Where a belt runs on to a conveyor's end roller, a fixed guard on the bearing carrier stops too short, and this part extends it at least 22 mm further along the roller to keep fingers out of the nip. Measured from the roller's axis and the carrier's end face, that face is 78 mm high, runs from 22 to 50 mm behind the axis, is hollowed to 42 mm radius and has two M5 threads, 13 mm deep, 41 mm behind the axis and 27 mm above and below it; the roller's radius here is 39.7 mm and the belt passes 39.6 mm above and below the axis. No gap may exceed 5 mm, nothing may catch the belt, a 100 N push must not shift it, and the conveyor is weighed, so grams count (400 a year).

A guard that is weighed with the parcel should be light, so I use aluminium, milled from flat bar with one outline throughout.

The front is hollowed to 42 mm radius, which leaves 2.3 mm to the roller. The length is 25 mm. At 77.4 mm high, the cheek sits 0.3 mm below the carrier's face at top and bottom, so it does not stand proud wherever its screws clamp it, and the belt clears it by 0.9 mm. The corners across the belt's way are rounded to 1.5 mm. The horns end blunt at 22 mm behind the axis, and the open wedge ahead of them is 4.8 mm across.

Two M5 x 30 screws sit in counterbores 5.5 mm deep, which sink their 5 mm heads, and reach 10.5 mm into the threads. A 100 N push at the far end makes 2.5 N m. Prying over the 9 mm from screws to rear edge, that puts about 280 N on the pair.

The part in FreeCAD (millimetres):

```python
"""Cheek. Lengthens the carrier's guard under the belt's edge and fills the nip there."""

import math

import FreeCAD as App
import Part
from FreeCAD import Vector

EDGE = 0.5  # chamfer on edges that a hand meets
HEIGHT = 78
STEP_FRONT = 22
STEP_REAR = 50
HOLLOW_R = 42
BELT_EDGE_R = 1.5  # on the edges that lie across the belt's way
CHEEK_W, SCREW_X, SCREW_PITCH = 25, 41, 54
CHEEK_H = HEIGHT - 0.6  # never proud of the carrier's face, wherever its screws clamp it
SCREW_HOLE, COUNTERBORE_D, COUNTERBORE_DEPTH = 5.5, 10, 5.5  # hole and depth
SIDES = (1, -1)
SCREW_PLACES = [(SCREW_X, side * SCREW_PITCH / 2) for side in SIDES]


def step_outline(height):
    """Section of the cheek, like that of the carrier's guard: hollow in front, to follow the roller."""
    front, rear, top, r = STEP_FRONT, STEP_REAR, height / 2, BELT_EDGE_R
    m = r * (1 - math.sqrt(0.5))  # inset of a rounded corner's midpoint
    tip = math.sqrt(HOLLOW_R**2 - front**2)  # where the hollow meets the front

    def line(a, b):
        return Part.LineSegment(Vector(*a), Vector(*b)).toShape()

    def arc(a, b, c):
        return Part.Arc(Vector(*a), Vector(*b), Vector(*c)).toShape()

    return Part.Face(Part.Wire([
        line((front, -tip), (front, -top + r)),
        arc((front, -top + r), (front + m, -top + m), (front + r, -top)),
        line((front + r, -top), (rear - r, -top)),
        arc((rear - r, -top), (rear - m, -top + m), (rear, -top + r)),
        line((rear, -top + r), (rear, top - r)),
        arc((rear, top - r), (rear - m, top - m), (rear - r, top)),
        line((rear - r, top), (front + r, top)),
        arc((front + r, top), (front + m, top - m), (front, top - r)),
        line((front, top - r), (front, tip)),
        arc((front, tip), (HOLLOW_R, 0), (front, -tip)),
    ]))


cheek = step_outline(CHEEK_H).extrude(Vector(0, 0, CHEEK_W))
cheek = cheek.makeChamfer(EDGE, [e for e in cheek.Edges if e.CenterOfMass.z > CHEEK_W - 0.01])
for x, y in SCREW_PLACES:
    cheek = cheek.cut(Part.makeCylinder(SCREW_HOLE / 2, CHEEK_W, Vector(x, y, 0)))
    cheek = cheek.cut(
        Part.makeCylinder(COUNTERBORE_D / 2, COUNTERBORE_DEPTH, Vector(x, y, CHEEK_W - COUNTERBORE_DEPTH))
    )

result = cheek
Part.show(result)
```
